This toothed bar is the backbone of a hand-cranked surgical spreader: one arm is welded to its end, and a second arm is driven along it by two 4.5 mm pins, 8 mm apart, on a pinion whose axis lies 0.6 mm inside the toothed edge and which must rest in a shallow notch at every half turn. Measured from the fixed arm's inner face, the axis works from 51.5 to 247 mm, and beyond that the arm is wound off the free end; the arm's passage is 20.65 x 6.15 mm and wants 0.1 to 0.2 mm of play, while the fixed arm's socket has the same section and runs 21 mm the other way. The blades press the arms together with 470 N, 140 mm from the toothed edge and 9.5 mm below the bar's middle, and the bar is oiled, washed and steam sterilised at 134 °C; 1,500 are needed a year.

The section follows from the passage: 20.5 x 6 mm leaves 0.15 mm of play. The pins reach 0.6 + 4 + 2.25 = 6.85 mm below the tooth tips, so the slots are 7.3 mm deep, and 4.7 mm wide for 0.2 mm of play.

That leaves 13.2 x 6 mm at the roots. In-plane bending is 470 x 126.6 / 174 = 342 MPa and the offset load adds 56 MPa, before the notch effect. Soft stainless would yield, so the bar is 420, hardened after welding and then ground. The slots' inner corners have a 2 mm radius to ease the notch.

The tooth tips are rounded to 1.5 mm. The resting pins lie on this rounding, which makes the notch.

There are 29 slots, from 43 to 267 mm; the last two serve only for winding off. The free end is bevelled at 20 degrees over 2.5 mm on both flat faces to find the passage. The other end runs right through the socket, so it can be welded on both sides.

The model, in CadQuery:

```python
"""Rack."""

from math import radians, tan
import cadquery as cq

PITCH = 8
SLOTS = 29
FIRST_SLOT = 43
SLOT_W = 4.7
SLOT_DEPTH = 7.3
SLOT_R = 2
TIP_R = 1.5
RACK_W = 20.5
RACK_T = 6
RACK_CHAMFER = 0.5
LEAD_L = 2.5
LEAD_ANGLE = 20
LEAD_H = LEAD_L * tan(radians(LEAD_ANGLE))
RACK_L = FIRST_SLOT + SLOTS * PITCH - SLOT_W / 2
SLOT_XS = [-FIRST_SLOT - i * PITCH for i in range(SLOTS)]
ARM_W = 21

slots = (
    cq.Workplane("XY")
    .pushPoints([(x, 0) for x in SLOT_XS])
    .rect(SLOT_W, 2 * SLOT_DEPTH)
    .extrude(RACK_T / 2, both=True)
)

rack = (
    cq.Workplane("XY")
    .box(RACK_L + ARM_W, RACK_W, RACK_T, centered=(False, False, True))  # runs right through the fixed arm
    .translate((-RACK_L, -RACK_W, 0))
    .cut(slots)
)
rack = rack.edges("|Z").filter(lambda e: abs(e.Center().y + SLOT_DEPTH) < 0.01).fillet(SLOT_R)
rack = (
    rack.edges("|Z")
    .filter(lambda e: abs(e.Center().y) < 0.01 and e.Center().x < -FIRST_SLOT)
    .fillet(TIP_R)
)

section = (
    cq.Workplane("YZ", origin=(0, -RACK_W / 2, 0))
    .rect(RACK_W, RACK_T)
    .extrude(RACK_L, both=True)
    .edges("|X")
    .chamfer(RACK_CHAMFER)
)
rack = rack.intersect(section)

# lead-in for the housing
lead = (
    cq.Workplane("XZ")
    .polyline([(-RACK_L, RACK_T / 2), (-RACK_L, RACK_T / 2 - LEAD_H), (LEAD_L - RACK_L, RACK_T / 2)])
    .close()
    .extrude(RACK_W)
)
rack = rack.cut(lead).cut(lead.mirror("XY"))

result = rack
```
